A car radio's removable face clips onto a tilting carrier, which is the part wanted here. Coordinates in mm: x from the middle, y back from the case's front rim, z up from its underside.

- Pivots: 3 mm shouldered pins at (y, z) = (8.6, 5.5) and (9.5, 40) on both sides. The arms that turn on them have inner faces at x = ±83. The upper arms slope down towards the back at 46 degrees.
- The face's back, a 1.5 mm wall, lies at y = 3. Its right end has two windows, x = 72 to 79.5 and 8.8 high, at z = 14 and 35, to be hooked.
- Two 3.4 mm pegs on the face enter at x = -41, z = 11 and 36.
- A 3 mm thick hook, centred on x = -73.4, turns about (8.8, 17.5).
- A 6.2 mm plunger at x = -59, z = 22 needs a seat for its 9 mm spring, 6.7 N.
- A connector body, 28 x 6, passes at x = 30, z = 28.
- A hand pushes back with 50 N at x = 15, z = 15.
- It is in view when the face is off. 60,000 a year.

One stamping can carry all these interfaces, so the base is 1 mm galvanised steel from a progressive die, painted dark because it shows when the face is off.

The plate lies at y = 3 to 4. Its ends fold back into cheeks with 0.1 mm to the arms, and the pivot pins are staked into them. The sloping upper arms act 24.6 mm from the lower pins, so the 50 N push puts 50 x 9.5 / 24.6 = 19 N on the upper pins and about 39 N on the lower. Even if one 2.2 mm pin tail took all 39 N, the 1 mm cheek would bear only 18 MPa.

Two lugs, 8 mm wide, are stepped forward out of the plate. Their rear faces are at y = 1.15, which leaves 0.35 mm to the inside of the face's wall. A tab bent back carries the hook's pivot. A second, bent twice, forms the spring seat at y = 13, with a drawn collar that centres the spring. Holes for pegs and plunger are 0.2 mm over size.

The model, in CadQuery:

```python
"""Base."""

import cadquery as cq

WIDTH = 178
HEIGHT = 50
T = 1
PILOT = 2.1
COLLAR = 0.7
PIN_TAIL = 2.2
PLAY = 0.1
FOOT = (8.6, 5.5)
TOP = (9.5, 40)
ARM_X = 83
BASE_Y = 3
LOCK = (8.8, 17.5)
LOCK_X = -73.4
LUG_X = 72
LUG_Z = (14, 35)
LUG_W = 8
CATCH_Y = 1.15
CONTACTS = (30, 28)
PEGS = [(-41, 11), (-41, 36)]
PEG_D = 3.4
EJECTOR = (-59, 22)
EJECTOR_D = 6.2
EJECTOR_SEAT = 13


def window(x0, x1, z0, z1):
    """Cutter for a rounded opening in the base sheet."""
    return (
        cq.Workplane("XY", origin=(x0, 0, z0))
        .box(x1 - x0, BASE_Y + T, z1 - z0, centered=False)
        .edges("|Y")
        .fillet(0.5)
    )


def folded(path, start, end):
    """Sheet whose middle follows a path, bent with an inside radius of one thickness."""
    points = [cq.Vector(*p) for p in path]
    runs = [(b - a).normalized() for a, b in zip(points, points[1:])]
    normals = [cq.Vector(-d.y, d.x, 0) for d in runs]
    offsets = [
        (a + b) * (T / 2 / (1 + a.dot(b)))
        for a, b in zip(normals[:1] + normals, normals + normals[-1:])
    ]
    left = [p + o for p, o in zip(points, offsets)]
    right = [p - o for p, o in zip(points, offsets)]
    outline = [(p.x, p.y) for p in left + right[::-1]]
    sheet = cq.Workplane("XY", origin=(0, 0, start)).polyline(outline).close().extrude(end - start)

    for i in range(1, len(runs)):
        inner, outer = left[i], right[i]
        if runs[i - 1].cross(runs[i]).z < 0:
            inner, outer = outer, inner
        for corner, radius in ((inner, T), (outer, 2 * T)):
            middle = (corner.x, corner.y, (start + end) / 2)
            sheet = sheet.edges(cq.selectors.NearestToPointSelector(middle)).fillet(radius)
    return sheet


x, y, tab, lug = ARM_X - PLAY - T / 2, BASE_Y + T / 2, LOCK_X - 1.5 - PLAY - T / 2, CATCH_Y - T / 2
leg, seat = EJECTOR[0] + 8.5, EJECTOR_SEAT + T / 2

cheek = (
    cq.Workplane("YZ")
    .polyline([
        (0, FOOT[1] - 3),
        (FOOT[0] + 3, FOOT[1] - 3),
        (TOP[0] + 3.2, TOP[1] + 4),
        (0, TOP[1] + 4),
    ])
    .close()
    .extrude(WIDTH, both=True)
    .edges("|X")
    .edges("not <Y")
    .fillet(3)
)
pins = cq.Workplane("YZ").pushPoints([FOOT, TOP]).circle(PIN_TAIL / 2).extrude(WIDTH, both=True)
base = folded([(-x, 14), (-x, y), (x, y), (x, 14)], 0, HEIGHT).intersect(cheek).cut(pins)

base = (
    base
    .cut(window(tab - 2.5, tab + 10, 5.5, LOCK[1] + 5.5))
    .cut(window(CONTACTS[0] - 14.15, CONTACTS[0] + 14.15, CONTACTS[1] - 3.15, CONTACTS[1] + 3.15))
    .cut(window(leg - 2.5, leg + 22, EJECTOR[1] - 5.2, EJECTOR[1] + 5.2))
    .cut(cq.Workplane("XZ").pushPoints(PEGS).circle(PEG_D / 2 + PLAY).extrude(-(BASE_Y + T)))
    .cut(cq.Workplane("XZ").pushPoints([EJECTOR]).circle(EJECTOR_D / 2 + PLAY).extrude(-(BASE_Y + T)))
)
for v in LUG_Z:
    base = base.cut(window(LUG_X - 4.5, LUG_X + 6.5, v - LUG_W / 2 - 1.5, v + LUG_W / 2 + 1.5))

base = base.union(folded([(tab - 3, y), (tab, y), (tab, LOCK[0] + 3.2)], LOCK[1] - 4, LOCK[1] + 4))
base = base.cut(
    cq.Workplane("YZ", origin=(tab, 0, 0)).pushPoints([LOCK]).circle(PIN_TAIL / 2).extrude(T, both=True)
)

# carries the ejector's spring
base = base.union(
    folded(
        [(leg - 3, y), (leg, y), (leg, seat), (EJECTOR[0] - 3.7, seat)],
        EJECTOR[1] - 3.7,
        EJECTOR[1] + 3.7,
    )
)
# hole with a collar drawn forward from the seat, to centre the spring
base = base.union(
    cq.Workplane("XZ", origin=(0, EJECTOR_SEAT, 0))
    .pushPoints([EJECTOR])
    .circle((PILOT + T) / 2)
    .extrude(COLLAR)
).cut(
    cq.Workplane("XZ", origin=(0, EJECTOR_SEAT + T, 0))
    .pushPoints([EJECTOR])
    .circle(PILOT / 2)
    .extrude(T + COLLAR)
)

# lugs for the face's right end
for v in LUG_Z:
    base = base.union(
        folded(
            [(LUG_X + 7, y), (LUG_X + 5.2, y), (LUG_X + 2.35, lug), (LUG_X - 2, lug)],
            v - LUG_W / 2,
            v + LUG_W / 2,
        )
    )

result = base
```
